Fixed axle of a robot's hub motor. Distances run from its mounting end, angles from one flat.
- Mount: socket 20 mm across, flats 18 apart, 6 deep; three M2.5 screws on a 15.2 circle, one at 90°, reaching 5 in.
- Lead: six wires up the middle, grommet 9 × 4 at the end; slack loop, then a board plug at 90°. The winding's plug is opposite.
- Shaft seal, 20 bore: 7.2 to 11.2.
- Rear bearing, 20 bore, sliding: 12 to 16, stopped there.
- Circuit board, 22 bore, face at 24.1: M2 screws at 0°, 150° and 210°, 2 mm pin at 180°, on a 26.8 circle.
- Stator core, 27 bore: 28.5 to 47.5, key at 90°, 3 wide and 1.2 high. Coils start at radius 15.95.
- Front bearing, 10 bore: 48.3 to 54.3, spring washer behind it.
- Assembly rod, 6 mm tip, enters the front end 12 deep.
- Loads: 98 N radial at 34.5, 78 N sideways at radius 50, 2 N m, 12 W of heat.
- 30,000 a year.

Every seat shares one axis and 12 W must reach the mount, so I turn the hub from 6061-T6 bar and mill the rest. Anodising gives the seal's lips a hard track.

The bearing seats are 0.02 mm under their bores. A 30.8 mm flange stops the core on one side and carries the board on the other, and stays inside the coils. A groove beyond it, down to 23 mm, lets the board's M2 taps run out.

The wires need somewhere to turn, so a window 12 mm wide and 17.5 long goes right through and opens toward both plugs. It leaves two cheeks. Payload and side load together put 160 N on the front bearing, 34 mm away, which bends them with about 22 MPa.

The 6 mm cable bore ends in the window and the rod's hole stops short of it. At the mounting end, 1.85 mm of metal stays between the grommet's counterbore and the M2.5 threads, which are 5.7 deep for screws that reach 5.

The part in CadQuery (millimetres):

```python
"""Hub, drawn about z with its front end toward +z and a flat on +x.

The mounting end is at z = -34.5, so add 34.5 to any z here to get the brief's distance."""

import math
import cadquery as cq

PIN_D = 2
FIT = 0.02  # a sliding shaft is this much under its bore
STATOR_BORE = 27
SHEETS, SHEET_T = 38, 0.5
STACK_FRONT = 13
STACK_L = SHEETS * SHEET_T
STACK_REAR = STACK_FRONT - STACK_L
KEY_W = 3
KEY_PLAY = 0.1
KEYWAY_H = 1.4
FRONT_BEARING = (10, 22, 6, 13.8)
REAR_BEARING, REAR_BEARING_Z = (20, 27, 4, 22.3), -22.5
GUIDE_TIP_D = 6
GUIDE_TIP_L = 12
TAP_DRILL_D = 2.05
HUB_NOSE, HUB_SHOULDER = 19.6, 13
RELIEF_D, RELIEF_W = 23, 2.5
FLANGE_D, NECK_D = 30.8, 21.8
STUB_END, FLATS_AF, FLATS_L = -34.5, 18, 6
MOUNT_SCREWS, MOUNT_PCD, MOUNT_START, MOUNT_D, MOUNT_THREAD_L, MOUNT_DRILL_L = 3, 15.2, 90, 2.5, 5.7, 7
WINDOW_W, WINDOW_REAR, WINDOW_FRONT, WINDOW_CORNER = 12, -17.5, 0, 4  # right through; it holds the slack of both plugs' wires
CABLE_BORE, BORE_END = 6, WINDOW_REAR + 2
GROMMET_D = 9
GROMMET_L = 4
LEAD_IN = 0.4
BOARD_FRONT = -10.4
BOARD_SCREW_ANGLES = (0, 150, 210)
BOARD_PCD = 26.8
BOARD_SCREW_D = 2
BOARD_PIN_ANGLE, BOARD_PIN_DEPTH = 180, 3.2
ABOVE = (True, True, False)


def polar(r, angle):
    return r * math.cos(math.radians(angle)), r * math.sin(math.radians(angle))


def lean(height, angle):
    return height * math.tan(math.radians(angle))


def hub_outline():
    """The turned outside as (r, z) corners, from the nose to the stub's end, before the grooves."""
    nose, seat, stub = (FRONT_BEARING[0] - FIT) / 2, STATOR_BORE / 2 - FIT, (REAR_BEARING[0] - FIT) / 2
    shoulder = REAR_BEARING_Z + REAR_BEARING[2]
    return [(nose, HUB_NOSE), (nose, HUB_SHOULDER), (seat, HUB_SHOULDER), (seat, STACK_REAR), (FLANGE_D / 2, STACK_REAR),
            (FLANGE_D / 2, BOARD_FRONT), (NECK_D / 2, BOARD_FRONT), (NECK_D / 2, shoulder), (stub, shoulder), (stub, STUB_END)]


def board_screw_places():
    return [polar(BOARD_PCD / 2, angle) for angle in BOARD_SCREW_ANGLES]


grommet_floor, guide, guide_floor = STUB_END + GROMMET_L, GUIDE_TIP_D / 2, HUB_NOSE - GUIDE_TIP_L
radius_nth = cq.selectors.RadiusNthSelector

hub = (
    cq.Workplane("XZ")
    .polyline([(0, guide_floor - lean(guide, 20)), (guide, guide_floor), (guide, HUB_NOSE), *hub_outline(),
               (GROMMET_D / 2, STUB_END), (GROMMET_D / 2, grommet_floor), (CABLE_BORE / 2, grommet_floor),
               (CABLE_BORE / 2, BORE_END), (0, BORE_END)])
    .close()
    .revolve(360, (0, 0, 0), (0, 1, 0))
)

# lead-ins: nose, neck, stator seat, stub and grommet bore
hub = hub.faces(">Z").edges().chamfer(LEAD_IN)
hub = hub.edges(radius_nth(-3)).edges("<Z").chamfer(0.3)
hub = hub.edges(radius_nth(-2)).edges(">Z").chamfer(LEAD_IN)
hub = hub.faces("<Z").edges(radius_nth(-1)).chamfer(LEAD_IN)
hub = hub.faces("<Z").edges(radius_nth(0)).chamfer(0.3)

relief = cq.Workplane(origin=(0, 0, STACK_REAR)).circle(FLANGE_D / 2).circle(RELIEF_D / 2).extrude(RELIEF_W)
window = (
    cq.Workplane(origin=(0, 0, WINDOW_REAR))
    .box(WINDOW_W, 2 * FLANGE_D, WINDOW_FRONT - WINDOW_REAR, centered=ABOVE)
    .edges("|Y")
    .fillet(WINDOW_CORNER)
)
keyway = (
    cq.Workplane(origin=(0, STATOR_BORE / 2, WINDOW_FRONT - 1))
    .box(KEY_W + KEY_PLAY, 2 * KEYWAY_H, STACK_L, centered=ABOVE)
)
hub = hub.cut(relief).cut(window).cut(keyway)

stub_end = cq.Workplane(origin=(0, 0, STUB_END))
flats = stub_end.rarray(FLATS_AF + 2, 1, 2, 1).rect(2, REAR_BEARING[0]).extrude(FLATS_L)
mount_threads = (
    cq.Workplane(origin=(0, 0, STUB_END))
    .polarArray(MOUNT_PCD / 2, MOUNT_START, 360, MOUNT_SCREWS)
    .circle(MOUNT_D / 2)
    .extrude(MOUNT_THREAD_L)
)
mount_drills = (
    cq.Workplane(origin=(0, 0, STUB_END))
    .polarArray(MOUNT_PCD / 2, MOUNT_START, 360, MOUNT_SCREWS)
    .circle(TAP_DRILL_D / 2)
    .extrude(MOUNT_DRILL_L)
)
hub = hub.cut(flats).cut(mount_threads).cut(mount_drills)

board_screws = (
    cq.Workplane(origin=(0, 0, BOARD_FRONT))
    .pushPoints(board_screw_places())
    .circle(BOARD_SCREW_D / 2)
    .extrude(STACK_REAR - BOARD_FRONT + 1)
)
board_pin = (
    cq.Workplane(origin=(0, 0, BOARD_FRONT))
    .pushPoints([polar(BOARD_PCD / 2, BOARD_PIN_ANGLE)])
    .circle(PIN_D / 2)
    .extrude(BOARD_PIN_DEPTH)
)
hub = hub.cut(board_screws).cut(board_pin)

result = hub
```
